This piece seats one end of a 13.5 kg box on a busway and guides two clamps. Datum: middle of the floor's underside at the box's end face; "in" is toward the box.

- Busway: 150 over the flanges, faces 11 below datum.
- Clamps: 32 wide, each on an M6 screw 12.5 out, one per side. They grip with the screw 94.5 from the middle and retract to 122. Each must stay roughly square while its screw is turned. The screw pulls 2.3 kN down; an ear reaching 26 out pushes 1.2 kN up, 18 below datum and 104 to 113 from the middle.
- A 3 mm crank hook sweeps through 7.2 in, up to 59 from the middle on the right as seen from outside the box's end, and must be stopped 8 from the middle with 460 N.
- An M6 locating pin stands 11 in, 24 from the middle on the side away from the hook.
- A plug block starts 23 in.

It is welded under the floor, indoors. 2,000 a year.

A folded channel does all of this in one piece, except keep the retracted clamps square: 2.5 mm DC01, 288 long, laser cut, bent and powder coated with the box. The top laps 20 mm under the floor for spot welds, which stays clear of the plug block.

The outer leg is 11 deep across the middle, where it sits on the flanges, and 18 deep outboard, where its edge takes the ear: 1,200 / (8 x 2.5) = 60 MPa. Deeper fingers reach 40 down, and their 8 mm tabs leave 0.5 beside each flange. The tabs have a hole at the root so they can be broken off; here they stay on.

Slots 6.6 wide let each screw travel from 85 to 122. Inner legs, bent down from the top, face the outer leg 34.5 away. At the grip a 32 clamp therefore cannot spin with its screw. Retracted to 122 it stands 14.5 outboard of these legs and can, so there the part misses the need. A second inner leg must be added on each side, on the same bend line and as deep, from 113 to 131 from the middle. It stands 1 clear of the clamp and reaches 9 to either side of the screw, so it stops the clamp after about 6 degrees either way; the lap between the two legs stays for spot welds. Until then a retracted clamp must be held square by hand while its screw is turned.

The hook's slot is 5 wide and its inner end is the stop. Bearing there is 460 / (3 x 2.5) = 61 MPa.

CAD program (build123d, mm):

```python
"""Line rail."""

from build123d import *

STRAP = 2.5
PLATE = 3
CLEAR = {4: 4.5, 5: 5.5, 6: 6.6}  # clearance holes
RAIL_L, RAIL_OUT, RAIL_LAP, RAIL_BEND_R = 288, 24, 20, 1.5
RAIL_SEAT, RAIL_DEEP, LEG_DEEP, LEG_W = 11, 18, 40, {"load": 18, "line": 9}
KEY_DEEP, KEY_GAP = 30, 1  # inner legs, which keep a clamp from turning with its screw
RAIL_NOTCH_L, RAIL_NOTCH_W, RAIL_NOTCH_Z = 15, 4, -11.5
BUSWAY_W = 150
LEG_PLAY = 0.5  # beside each flange
BREAK_TAB_L, BREAK_TAB_W = 8, 12
SLOT_OUT, SLOT_OUT_Y, SLOT_W = 12.5, 122, CLEAR[6]
SLOT_IN_Y = {"load": 63, "line": 85}
CLAMP_W = 32
CLAMP_EDGE = 7.5
PLAY = 0.2
THRUST_T = 1.5
LEVER_IN = STRAP + 2 * THRUST_T + PLAY  # from a wall's outside to the levers behind it
HOOK_SLOT_W, HOOK_SLOT_FROM, HOOK_SLOT_TO = 5, 8, 62
CRANK_IN = LEVER_IN + PLATE / 2
PIN_IN = 11
PIN_Y = -24


def bent(points, t, r=None):
    """Section of sheet t thick along its middle line; the inside radius is r, or one thickness."""
    with BuildSketch(mode=Mode.PRIVATE) as section:
        with BuildLine():
            FilletPolyline(points, radius=(r or t) + t / 2)
        trace(line_width=t)
    return section.sketch


def between(x0, x1, y0, y1, mode=Mode.ADD):
    """A rectangle by its limits, in the open sketch."""
    with Locations(((x0 + x1) / 2, (y0 + y1) / 2)):
        Rectangle(abs(x1 - x0), abs(y1 - y0), mode=mode)


def guide_rail(end):
    x, inside, leg = STRAP / 2 - RAIL_OUT, BUSWAY_W / 2 + LEG_PLAY + BREAK_TAB_L * (end == "line"), LEG_W[end]
    key = CLAMP_W - CLAMP_EDGE - SLOT_OUT + KEY_GAP + STRAP / 2
    root = key - 2 * STRAP
    with BuildPart() as rail:
        with BuildSketch(Plane.XZ):
            add(bent([(RAIL_LAP, -STRAP / 2), (x, -STRAP / 2), (x, -LEG_DEEP)], STRAP, RAIL_BEND_R))
        extrude(amount=RAIL_L / 2, both=True)
        with BuildSketch(Plane.YZ) as flange:  # sits on the busway's flanges, a leg at each side
            between(0, inside, -RAIL_SEAT, 0)
            between(inside, RAIL_L / 2, -RAIL_DEEP, 0)
            between(inside, inside + leg, -LEG_DEEP, 0)
            if end == "line":  # a break-off tab with a hole at its root; it stays on for this busway
                with Locations((inside, BREAK_TAB_W / 2 - LEG_DEEP)):
                    Rectangle(2 * BREAK_TAB_L, BREAK_TAB_W)
                    Circle(2, mode=Mode.SUBTRACT)
            fillet([v for v in flange.face().outer_wire().vertices() if v.Y < -RAIL_SEAT - 1], 2)
            if end == "load":
                with Locations((RAIL_L / 2, RAIL_NOTCH_Z)):
                    SlotOverall(2 * RAIL_NOTCH_L, RAIL_NOTCH_W, mode=Mode.SUBTRACT)
            mirror(about=Plane.YZ)
        extrude(amount=RAIL_L, both=True, mode=Mode.INTERSECT)
        with BuildSketch():
            with Locations((-SLOT_OUT, 0)), GridLocations(0, SLOT_IN_Y[end] + SLOT_OUT_Y, 1, 2):
                SlotOverall(SLOT_OUT_Y - SLOT_IN_Y[end] + 6, SLOT_W, rotation=90)
            with GridLocations(0, 2 * inside + leg, 1, 2):  # reliefs
                between(root, RAIL_LAP, -leg / 2 - STRAP, leg / 2 + STRAP)
        extrude(amount=-STRAP, mode=Mode.SUBTRACT)
        with BuildSketch(Plane.XZ.offset(inside)):  # inner legs
            add(bent([(root, -STRAP / 2), (key, -STRAP / 2), (key, -KEY_DEEP)], STRAP, RAIL_BEND_R))
        mirror(extrude(amount=leg), Plane.XZ)
    return rail.part


with BuildPart() as rail:
    add(guide_rail("line"))
    with BuildSketch():
        with Locations((CRANK_IN, 0)):  # the inner end of this slot stops the crank past ON
            between(-HOOK_SLOT_W / 2, HOOK_SLOT_W / 2, -HOOK_SLOT_FROM, -HOOK_SLOT_TO)
        with Locations((PIN_IN, -PIN_Y)):
            Circle(CLEAR[6] / 2)
    extrude(amount=-STRAP, mode=Mode.SUBTRACT)

result = rail.part
```
